A cart's wheel runs between two steel side plates, 25 mm thick and about 230 wide. They are joined only near the top, 141 mm above the axle. Sideways thrust from the wheel, up to 17 kN, tries to spread or close them, and its taper bearings have just 0.05 mm of end play.

Add a member that holds the plates at axle height. With the axle as datum:
- the plates' inner faces are 150 mm apart;
- each has a 17.5 mm hole for an M16 × 45 screw from outside, 180 mm from the axle and level with it;
- the tyre turns at 150 mm radius, and needs 8 mm of air.

One plate is taken off for tyre changes, so the member must stay on the other. It works in dust and damp. Make 120 a year.

Without this bar, 17 kN would spring a plate by F L³ / 3EI, about 0.25 mm at the axle: five times the bearings' end play. A round bar of 35 mm stretches only 17,000 × 150 / (962 × 210,000) = 0.013 mm. What movement is left comes from the plates' own bending.

Bright S355 bar needs no turning on its outside. Bare, it would rust in the damp, so it is painted black, with its end faces and threads masked. It is faced to 150 mm, the distance between the plates, and tapped M16 at both ends. Each thread is 28 mm deep, and the screw uses 20 after passing the plate. Separate threads let one plate come off while the bar stays on the other.

The diameter leaves 180 − 150 − 17.5 = 12.5 mm to the tyre. After 1 mm chamfers, about 615 mm² of each end bears on the plate round its hole.

The part in CadQuery (millimetres):

```python
"""Tie bar. Holds the side plates together at the axle's height, against the thrust of the wheel's bearings.
Drawn about its own middle, which lies 180 from the axle; z runs along the bar, parallel to the axle."""

import cadquery as cq

FORK_IN = 75
TIE_D = 35
PITCH = {3: 0.5, 4: 0.7, 5: 0.8, 6: 1, 8: 1.25, 10: 1.5, 12: 1.75, 16: 2, 20: 2.5}
CORE = {3: 2.5, 4: 3.3, 5: 4.2, 6: 5, 8: 6.8, 10: 8.5, 12: 10.2, 16: 14, 20: 17.5}


def blind(d, depth, core, drilled):
    """A tapped or reamed hole down from the origin; the drill of size core goes deeper and leaves its point."""
    return (
        cq.Workplane("XZ")
        .polyline([
            (0, 0),
            (d / 2, 0),
            (d / 2, -depth),
            (core / 2, -depth),
            (core / 2, -drilled),
            (0, -drilled - 0.3 * core),
        ])
        .close()
        .revolve(360, (0, 0, 0), (0, 1, 0))
    )


def tapped(m, depth):
    return blind(m, depth, CORE[m], depth + 3 * PITCH[m])


BLOCK_TAP = 28

hole = tapped(16, BLOCK_TAP).translate((0, 0, FORK_IN))

bar = (
    cq.Workplane("XY")
    .circle(TIE_D / 2)
    .extrude(FORK_IN, both=True)
    .edges("<Z or >Z")
    .chamfer(1)
    .cut(hole)
    .cut(hole.mirror("XY"))
)

result = bar
```
